One fitter screws this part to the wall and then lifts a cooker hood onto it, after which each side carries 120 N down and 130 N away from the wall at worst. Heights are from the level where the hood's weight rests, distances from the wall face: the hood's back sheet is 0.8 mm thick with its rear face 3.2 mm out, and has slots 5 mm wide and 27 mm high, 120 mm either side of centre, with their top edges at the datum; its top sheet, upper face 6 mm up, has matching slots from 12 to 25 mm out. Two 4.8 mm wall screws with 15 mm washers sit 32 mm up and 106 mm either side, each end must adjust 5 mm up or down, a socket plate starts 57 mm up, and 30,000 are needed yearly in a damp, greasy kitchen.

The hood must drop on from above and be held both up and back, so each side gets a hook. An arm passes through the back slot and carries the weight on its top edge, and an upright at its end rises through the top slot and takes the pull.

I use galvanised DX51D, 2 mm thick: it fits the 3.2 mm behind the hood and needs no paint. A progressive die forms both hooks from the same blank, and tumbling removes the burrs.

- The arms are 14 mm high. The 130 N acts about 12.6 mm above their middle, so the pull stresses them to 130 × 12.6 / 65 plus 5 direct, about 30 MPa. The flat plate bends more and needs a load test.
- The uprights are 10 mm deep, rise 10 mm and are bevelled at the tip to lead the hood on.
- Upright slots of 15 x 7 mm give each screw 5 mm up or down. 
- The plate ends 56 mm up, 1 mm below the socket at the middle setting. To raise the end under it by the full 5 mm, the socket must sit 4 mm higher.

CAD program (FreeCAD, mm):

```python
"""Hanging plate. The hood's weight rests at z = 294, the datum for heights; the wall face is y = 4, and the hooks point to -Y."""

import FreeCAD as App
import Part
from FreeCAD import Vector

WALL = 4  # from the front face of the hood's back sheet, y = 0, to the wall
HANGER_T = 2
BOX_TOP = 300
HOOK_X, HOOK_Y, HOOK_Z, HOOK_W, HOOK_H, HOOK_RISE, HANGER_HOLE_X, HANGER_HOLE_Z = 120, -8, 294, 10, 14, 10, 106, 326
LEVEL_SLOT = (15, 7)
SIDES = (-1, 1)


def rounded_block(width, front, back, foot, height, radius):
    """A block on its foot, its two upright back corners rounded."""
    block = Part.makeBox(width, back - front, height, Vector(-width / 2, front, foot))
    corners = [
        e for e in block.Edges
        if e.BoundBox.XLength < 0.01 and e.BoundBox.YMin > back - 0.01
    ]
    return block.makeFillet(radius, corners)


# Two hooks pass through the back plate and rise through its top
t, foot, top, front, tip = HANGER_T, HOOK_Z - HOOK_H, HANGER_HOLE_Z + 24, HOOK_Y - HOOK_W, HOOK_Z + HOOK_RISE

# A strip of sheet, bent at an inside radius of t
plate = rounded_block(2 * HOOK_X + t, front, WALL, foot, HOOK_H, 2 * t).cut(
    rounded_block(2 * HOOK_X - t, front, WALL - t, foot, HOOK_H, t)
)
width = 2 * HOOK_X - 3 * t
plate = plate.fuse(Part.makeBox(width, t, top - foot, Vector(-width / 2, WALL - t, foot)))
for s in SIDES:
    x = s * HOOK_X - t / 2
    outline = [(front, HOOK_Z), (HOOK_Y, HOOK_Z), (HOOK_Y, BOX_TOP + 1), (HOOK_Y - 2, tip), (front, tip)]
    points = [Vector(x, y, z) for y, z in outline]
    hook = Part.Face(Part.makePolygon(points + points[:1])).extrude(Vector(t, 0, 0))
    plate = plate.fuse(hook)
plate = plate.removeSplitter()
corners = [
    e for e in plate.Edges
    if e.BoundBox.XLength < 0.01 and e.BoundBox.ZMin > top - 0.01
]
plate = plate.makeFillet(4, corners)

# each end is set up or down, then clamped
length, slot_width = LEVEL_SLOT
r = slot_width / 2
low, high = HANGER_HOLE_Z - length / 2 + r, HANGER_HOLE_Z + length / 2 - r
for s in SIDES:
    x = s * HANGER_HOLE_X
    slot = Part.Wire([
        Part.LineSegment(Vector(x + r, 0, low), Vector(x + r, 0, high)).toShape(),
        Part.Arc(Vector(x + r, 0, high), Vector(x, 0, high + r), Vector(x - r, 0, high)).toShape(),
        Part.LineSegment(Vector(x - r, 0, high), Vector(x - r, 0, low)).toShape(),
        Part.Arc(Vector(x - r, 0, low), Vector(x, 0, low - r), Vector(x + r, 0, low)).toShape(),
    ])
    plate = plate.cut(Part.Face(slot).extrude(Vector(0, WALL, 0)))

result = plate
Part.show(result)
```
